Outer half of a toy robot's left boot; it carries leg links and rollers together with the inner half. In mm: x aft of the robot's centre, z above the floor, depth outward from the halves' seam.

- Ankle pins: 3 across, at x −2.5 and 7.5, z 20, ending 14 deep. The links' outer faces are 0.25 deep; the links swing 9° each way and leave at the top.
- Roller axles: 2 across, at x −14.5 and 16, z 6, ending 10 deep. Each must slide 1 forward.
- Tyres: 12 across, from 0.5 to 4.9 deep.
- Inner half: 2.3 screws, with 5.0 seats at the seam at (−27.3, 9.2) and (25.6, 9.2), and 8.8 beyond it at (−7.7, 38) and (11.5, 38).
- No fastener shows outside.
- Loads: 8 N fore-and-aft at mid-stroke; drops of the 400 g toy from 0.85 m.
- It should read as a chunky boot.
- 200,000 a year.

Two links swing through the upper boot, so the upper screws can't meet at the seam there. This half sends its bosses past the links, one ahead and one behind, into the seats 8.8 mm beyond. A web ties the rear boss to the wall. The lower bosses meet their seats at the seam. All four have blind pilot holes, so the outside stays clean.

The shell is ABS with 1.7 mm walls, moulded and drawn straight out from the seam. Its sole rides 1.6 mm above the floor, so only the tyres touch; each has its own window.

The ankle pins sit in blind sockets, which narrow to 3.02 mm at the pins' ends. They begin 0.15 mm from the links and steady them sideways. The axles lie in slots that narrow to about 3.0 × 2.1 mm at the axles' ends and give the 1 mm of slide. A raised toe, an ankle disc and a shin shield give the look; they are part of the same wall and need no further piece.

CAD program (CadQuery, mm):

```python
"""Left boot outer. x runs aft and z up from the floor; y runs inward from the seam, so a depth in this half is a negative y."""

import math
import cadquery as cq

WALL, DRAFT = 1.7, 0.8
SHUT_OFF = 3.5  # the lean of a window's edges, beyond which the mould's halves shut on each other
INSIDE_R = 0.8
SCREW_D, PILOT_D = 2.3, 1.9
BOSS_D = 4.8
SPIGOT = 1.0  # a boss enters its tube by SPIGOT
LEG_X = 23.5
LINK_W = 8.5
HIP_Y = -2.5
LINK_PITCH = 10.0
ANKLE_Z = 20.0
ANKLE_PIN_D = 3.0
ANKLE_PIN_END = -14.0
BOOT_X, SOLE_Z, SHIN_TOP = 27.5, 1.6, 49.3
FOOT = ((-1, -35.6, 31.6, 19.6, 19.6, 3.6, 3.6), (8, -35.3, 31.4, 19.4, 19.4, 3.6, 3.6), (15, -34.3, 30.8, 18.5, 18.5, 3.4, 3.4), (20, -31, 29, 16, 16, 3.2, 3.2),
        (22.5, -26, 25.5, 10.5, 10.5, 3, 3), (23.3, -19, 19, 4, 4, 2.6, 2.6))
SHIN = ((14, -13.8, 18.5, 15, 17.3, 2.8, 3), (30, -13, 17.3, 13.3, 17.1, 2.8, 3), (40, -12.2, 16.2, 10.5, 16.9, 2.8, 3), (54, -10.3, 14.3, 4.8, 16.6, 2.8, 3))
WELT = ((-40, -3), (36, -3), (36, 4.4), (-7, 5.2), (-7.5, 12), (-9.5, 26), (-18, 26), (-15.5, 17), (-10.5, 5.3), (-27, 5.6), (-31.5, 8.6), (-40, 8.6))
DISC, DISC_R, DISC_FACE = (5.0, 17.0), 12.3, 20.6
BARRELS = ((-10.5, 20.5, 10.0, 9.5), (17.0, 19.5, 8.8, 8.0))  # instep and heel: centre, radius, half width
LINK_GAP = BOOT_X - LEG_X - LINK_W / 2
HEEL_SCREW, CALF_SCREW = (25.6, 9.2, 0.0), (11.5, 38.0, 8.8)
BOOT_SCREWS = ((-27.3, 9.2, 0.0), HEEL_SCREW, (-7.7, 38.0, 8.8), CALF_SCREW)  # place, and where boss and tube meet
ROLLERS = (-14.5, 16.0)
ROLLER_W = 10.0
ROLLER_SHIFT = 1.0
ROLLER_AXLE_L = 20.0
TYRE_R = 6.0
PIN_D = 2.0
SLOPE, SHUT_SLOPE, BORE_SLOPE = math.tan(math.radians(DRAFT)), math.tan(math.radians(SHUT_OFF)), 0.011


def beyond():
    """All that lies past the seam, on the outer side."""
    return cq.Workplane("XY", origin=(-150, -150, -150)).box(300, 150, 400, centered=False)


def post(d, at, tip, root, grow=SLOPE):
    """A boss or core pin along y at (x, z), d across at its tip; its radius grows by `grow` for each millimetre."""
    length = abs(root - tip)
    return cq.Solid.makeCone(d / 2, d / 2 + grow * length, length, cq.Vector(at[0], tip, at[1]), cq.Vector(0, math.copysign(1, root - tip), 0))


def grown(points, by):
    """A closed outline moved outward."""
    ring = [cq.Vector(*p) for p in points]
    turn = math.copysign(1, sum(a.x * b.y - a.y * b.x for a, b in zip(ring, ring[1:] + ring[:1])))
    out = []
    for a, b, c in zip(ring[-1:] + ring[:-1], ring, ring[1:] + ring[:1]):
        u, v = (b - a).normalized(), (c - b).normalized()
        p = b + cq.Vector(u.y + v.y, -u.x - v.x) * (turn * by / (1 + u.dot(v)))
        out.append((p.x, p.y))
    return out


def prism(points, tip, root, by=0.0, grow=SLOPE):
    """An outline (x, z), moved out by `by`, drawn along y from tip to root with draft."""
    a, b = [[cq.Vector(x, y, z) for x, z in grown(points, by + grow * abs(y - tip))] for y in (tip, root)]
    sides = [[a[k - 1], a[k], b[k], b[k - 1]] for k in range(len(a))]
    faces = [cq.Face.makeFromWires(cq.Wire.makePolygon(ring, close=True)) for ring in (*sides, a, b)]
    return cq.Solid.makeSolid(cq.Shell.makeShell(faces))


def rib(x0, x1, z0, z1, tip, root, grow=SLOPE):
    return prism(((x0, z0), (x1, z0), (x1, z1), (x0, z1)), tip, root, grow=grow)


def window(points, y, tip, root):
    """An opening along y that has the outline (x, z) at `y`, and narrows toward its tip by the lean of a shut-off."""
    return prism(points, tip, root, -SHUT_SLOPE * abs(y - tip), SHUT_SLOPE)


def turned_y(profile, at):
    """A closed profile (r, y), turned about the line along y through (x, z)."""
    plane = cq.Plane(origin=(at[0], 0, at[1]), xDir=(0, 0, -1), normal=(1, 0, 0))
    return cq.Workplane(plane).polyline(profile).close().revolve(360, (0, 0, 0), (0, 1, 0))


def boss(at, joint=0.0):
    """The outer half's part of a screwed joint along y."""
    return post(BOSS_D, at, joint + SPIGOT, -45)


def boss_hole(at, joint=0.0, depth=14.0):
    """The hole for a tapping screw, with its lead-in."""
    mouth = joint + SPIGOT
    return post(PILOT_D, at, mouth, mouth - depth, -BORE_SLOPE).fuse(post(SCREW_D + 0.2, at, mouth + 0.1, mouth - 0.6, -0.7))


def section(z, lo, hi, deep, full, lean):
    """Half a rounded outline at height z, from lo to hi in x. It starts 1 behind the seam and leans in for draft."""
    mid, half, high = (lo + hi) / 2, (hi - lo) / 2, deep + 1
    lean = min(lean * high, 0.5 * half)
    turns = [k * math.pi / 400 for k in range(401)]
    rise = [abs(math.sin(t)) ** (2 / full) if 0 < k < 400 else 0 for k, t in enumerate(turns)]
    fine = [cq.Vector(mid + (half - lean * r) * math.copysign(abs(math.cos(t)) ** (2 / full), math.cos(t)), 1 - high * r, z) for t, r in zip(turns, rise)]
    run = [0]
    for a, b in zip(fine, fine[1:]):
        run.append(run[-1] + (b - a).Length)
    points = [fine[0]]
    for k in range(1, 14):
        s = run[-1] * k / 14
        i = sum(r <= s for r in run) - 1
        points.append(fine[i] + (fine[i + 1] - fine[i]) * ((s - run[i]) / (run[i + 1] - run[i])))
    points.append(fine[-1])
    ways = [cq.Vector(-lean, way * high, 0).normalized() * (run[-1] / 14) for way in (-1, 1)]
    curve = cq.Edge.makeSpline(points, tangents=ways, parameters=list(range(15)), scale=False)
    return cq.Wire.assembleEdges([curve, cq.Edge.makeLine(fine[-1], fine[0])])


def even(rows, count):
    """Rows at even steps, on curves that pass through the given ones without overshoot."""
    steps = [math.hypot(b[0] - a[0], max(abs(v - u) for u, v in zip(a[1:5], b[1:5]))) for a, b in zip(rows, rows[1:])]
    rates = [[(v - u) / h for u, v in zip(a, b)] for a, b, h in zip(rows, rows[1:], steps)]
    slopes = [rates[0], *([2 * p * q / (p + q) if p * q > 0 else 0 for p, q in zip(a, b)] for a, b in zip(rates, rates[1:])), rates[-1]]
    out = []
    for i in range(count):
        s, k = i * sum(steps) / (count - 1), 0
        while k < len(steps) - 1 and s > steps[k]:
            s, k = s - steps[k], k + 1
        t, h = s / steps[k], steps[k]
        out.append([(1 + 2 * t) * (1 - t) ** 2 * a + t * (1 - t) ** 2 * h * p + t * t * (3 - 2 * t) * b + t * t * (t - 1) * h * q
                    for a, b, p, q in zip(rows[k], rows[k + 1], slopes[k], slopes[k + 1])])
    return out


def sculpted(rows, wall, count):
    """The outer half of a smooth body, `wall` inside its skin."""
    rows, wires = even(rows, count), []
    for k, row in enumerate(rows):
        a, b = rows[max(k - 1, 0)], rows[min(k + 1, count - 1)]
        tilts = [math.atan2(way * (b[i] - a[i]), b[0] - a[0]) for i, way in ((1, -1), (2, 1), (3, 1))]
        mean = sum(tilts) / 3
        back = [wall * (math.cos(t) + (math.sin(t) - math.sin(mean)) * math.tan(t)) for t in tilts]
        lean = 0.022 * min(1 / math.cos(mean), 4)
        wires.append(section(row[0] + wall * math.sin(mean), row[1] + back[0], row[2] - back[1], row[3] - back[2], row[5], lean))
    return cq.Workplane(obj=cq.Solid.makeLoft(wires))


def within(body, features):
    """Bosses and ribs, ended inside the wall of a half shell."""
    outside = beyond().cut(body)
    return cq.Workplane().newObject([solid for feature in features for solid in cq.Workplane(obj=feature).cut(outside).solids().vals()])


def oval(at, w, h, tip, root, grow=SLOPE):
    """A drafted slot with round ends, along y."""
    wider = 2 * grow * abs(root - tip)
    return (
        cq.Workplane("XZ", origin=(at[0], tip, at[1]))
        .slot2D(w, h)
        .workplane(offset=tip - root)
        .slot2D(w + wider, h + wider)
        .loft(ruled=True)
        .val()
    )


def boot_body(wall=0.0):
    """Foot, shin, ankle disc and the barrels on instep and heel."""
    r, face = DISC_R - wall, DISC_FACE - wall
    dome = [(r - 0.5, face), (9.6, face), (9.3, face - 0.4), (7.4, face - 0.4), (7.1, face + 0.3), (5.6, face + 1.1), (3, face + 1.6), (0, face + 1.75)] if not wall else [(7, face - 0.3), (0, face + 1.2)]
    disc = turned_y([(0, 1), (r + 1.7, 1), (r, 0.5 - face), *((u, -v) for u, v in dome)], DISC)
    if wall == WALL:
        disc = disc.edges().filter(lambda edge: edge.geomType() == "CIRCLE" and abs(edge.radius() - r) < 0.01).fillet(INSIDE_R)
    body = sculpted(FOOT, wall, 13).union(sculpted(SHIN, wall, 5)).union(disc)
    for x, z, size, half in BARRELS:
        body = body.union(turned_y([(0, 1), (size - wall, 1), (size - wall - 0.5, -(half - 3.2 - wall / 2)), (size - 2.8 - wall / 2, wall - half), (0, wall - half)], (x, z)))
    body = body.intersect(boot_limits(wall))
    if wall == WALL:
        # A radius runs round the inside of the sole, as of the disc
        rim = max(body.faces("<Z").edges().vals(), key=lambda edge: edge.Length())
        body = body.newObject([rim]).fillet(INSIDE_R)
    return body


def boot_limits(wall):
    """Between the sole and the top of the shin. The top falls slightly outward, as draft."""
    fall, low, high = 0.03, SOLE_Z + wall, SHIN_TOP - wall
    return (
        cq.Workplane("YZ", origin=(-50, 0, 0))
        .polyline([(0, low), (-30, low + 30 * SLOPE), (-30, high - 30 * fall), (0, high)])
        .close()
        .extrude(100)
    )


def boot_notches():
    """The slot for the leg links and the windows of the rollers, half in each shell."""
    middle, reach, half = HIP_Y + LINK_PITCH / 2, LINK_GAP - 0.45, TYRE_R - 0.1
    windows = [rib(x - half - ROLLER_SHIFT, x + half, -20, SOLE_Z + WALL + 0.3, -(ROLLER_W / 2 + 0.4), 1, SHUT_SLOPE) for x in ROLLERS]
    front, back, low = middle - 11.2, middle + 10.2, SHIN_TOP - 7.5
    return [window(((front, low), (back, low), (back, 80), (front, 80)), 0, reach, 1), *windows]


def axle_slot(x):
    return oval((x - ROLLER_SHIFT / 2, TYRE_R - 0.05), PIN_D + ROLLER_SHIFT + 0.02, PIN_D + 0.14, -(ROLLER_AXLE_L / 2 + 0.2), 0, BORE_SLOPE)


def make_left_boot_outer():
    ankles, cheek = [(HIP_Y + k * LINK_PITCH, ANKLE_Z) for k in (0, 1)], -(ROLLER_W / 2 + 0.25)
    half = boot_body()
    # Welt, toe bumper and strap stand proud; so do a shield on the shin and a strip down the calf
    half = half.union(sculpted(FOOT, -0.45, 13).intersect(cq.Workplane(obj=prism(WELT, -25, 1))).intersect(boot_limits(0.0)))
    shin = sculpted(SHIN, -0.35, 5)
    for x0, x1, arch in ((-20, -4, ((-2, 24), (10.5, 24), (10.8, 33), (8.6, 40), (4.5, 43.8), (-2, 44.8))), (8, 25, ((-2, 24), (8.5, 24), (8, 33), (5, 37), (4.6, 46), (-2, 46.5)))):
        shape = cq.Workplane("YZ", origin=(x0, 0, 0)).polyline([(-0.8 * u, z) for u, z in arch]).close().extrude(x1 - x0)
        half = half.union(shin.intersect(shape).intersect(beyond()))
    half = half.cut(boot_body(WALL))

    # Bearings of the rollers
    floor = SOLE_Z + 1
    inside = [rib(x - ROLLER_SHIFT - 2.2, x + 2.2, floor, TYRE_R + 2.2, cheek, -25) for x in ROLLERS]

    # Each ankle pin lies in a socket of either half
    face, end = LINK_GAP - 0.15, ANKLE_PIN_END - 0.15
    inside += [post(ANKLE_PIN_D + 2.7, at, face, -25) for at in ankles]
    holes = [hole for at in ankles for hole in (post(ANKLE_PIN_D + 0.02, at, end, face + 1, BORE_SLOPE), post(ANKLE_PIN_D - 0.8, at, -18.3, face))]

    # A web joins the boss of the calf screw to the wall
    inside += [*(boss((x, z), joint) for x, z, joint in BOOT_SCREWS), rib(CALF_SCREW[0], 25, CALF_SCREW[1] - 1.6, CALF_SCREW[1] + 1.6, 0, -25)]
    holes += [boss_hole((x, z), joint, 14) for x, z, joint in BOOT_SCREWS]
    holes += [axle_slot(x) for x in ROLLERS]
    holes += [oval((x - ROLLER_SHIFT / 2, TYRE_R - 0.05), ROLLER_SHIFT + 1.8, 1.2, -16, -3) for x in ROLLERS]

    return (
        half.union(within(boot_body(WALL / 2), inside))
        .cut(cq.Workplane().newObject(holes))
        .cut(cq.Workplane().newObject(boot_notches()))
    )


result = make_left_boot_outer()
```
